Each wheel unit of a heavy platform pushes up against two ledges, one on either facing wall of its bay. Design the ledge.

- Datum: the wall's face and the middle of the ledge's length.
- The unit's top plate, 25 mm thick, meets the ledge from below and ends 8 mm short of the wall. It has 13.5 mm holes 30 mm from the wall, at -160, 0 and +160 mm along it, for M12 screws put in from underneath.
- A 10 mm dowel stands 15 mm out of the plate, 30 mm from the wall and 80 mm from the middle.
- Worst load: 20 kN upward, from wheel load and drive thrust together.
- The undersides of the two facing ledges must lie in one plane once the chassis is built.
- 28 mm is free above the plate.
- The unit is changed from below with hand tools; nobody can reach a nut on top.
- 48 a year.

With no access from above, the threads must be in the ledge itself. A plain bar of S355 does it, 60 x 380 mm, laser-cut and welded to the wall along its long edge. The load opens this joint at the underside, so a weld must run there as well as on top, within the 8 mm that the plate leaves free.

It starts 20 thick. Welding pulls it out of true, so 1 mm is milled off the underside afterwards, level with the ledge opposite, which leaves 19. An M12x40 screw through the 25 mm plate then has 15 mm of thread.

The plate bows up in the middle, so at worst the load sits on the ledge's free edge, 60 mm from the wall: 20,000 x 60 / (380 x 19² / 6) = 52 MPa at the root. Thread depth, not strength, sets the thickness.

The three M12 threads and the 10.2 mm dowel hole go right through, so chips and paint can be pushed out. They are made after milling, through one jig for both ledges, so that a spare wheel unit fits without matching.

The dowel hole has 0.2 mm of play for that. The unit has a dowel at each ledge, over 500 mm apart, and 10.02 mm holes would forgive only 0.02 mm of error in that distance; jig and plate can be 0.1 mm out between them. Holes of 10.2 mm forgive 0.2 mm, and still place the unit within 0.1 mm.

CAD program (build123d, mm):

```python
"""Pad bearer. The origin is on the milled underside, at mid-length and 30 mm from the wall's face; z points up."""

import math
from build123d import *

CENTRE = [(0, 0)]


def grid(xs, ys):
    return [(x, y) for x in xs for y in ys]


PAD_IN = 190
BEARER, BEARER_SCREWS, BEARER_DOWEL = (60, 2 * PAD_IN, 19), grid([0], (-160, 0, 160)), (0, 80)  # the pad bears up against two of these, and is screwed to them from below
FOOT_DOWEL = (10, 30)
HERE = Location()


def rod(d, z0, z1, at=CENTRE, on=HERE, mode=Mode.ADD):
    with Locations([on * Pos(x, y, (z0 + z1) / 2) for x, y in at]):
        Cylinder(d / 2, abs(z1 - z0), mode=mode)


def bore(d, z0, z1, at=CENTRE, on=HERE):
    rod(d, z0, z1, at, on, Mode.SUBTRACT)


def prism(face, z0, z1, on=HERE, mode=Mode.ADD, taper=0):
    extrude(on * Pos(0, 0, z0) * face, amount=abs(z1 - z0), dir=(on.z_axis.direction * math.copysign(1, z1 - z0)), taper=taper, mode=mode)


def pad(length, width, r=0, at=(0, 0)):
    """A rectangle with corner radius r, as a face."""
    with BuildSketch() as sketch:
        with Locations(at):
            RectangleRounded(length, width, r) if r else Rectangle(length, width)
    return sketch.face()


def bearer_blank(stock=0):
    with BuildPart() as part:
        prism(pad(*BEARER[:2]), -stock, BEARER[2])
    return part.part


with BuildPart() as part:
    add(bearer_blank())
    bore(12, 0, BEARER[2], BEARER_SCREWS)
    bore(FOOT_DOWEL[0] + 0.2, 0, BEARER[2], [BEARER_DOWEL])  # with play, so that a spare unit's two dowels fit without matching

result = part.part
```
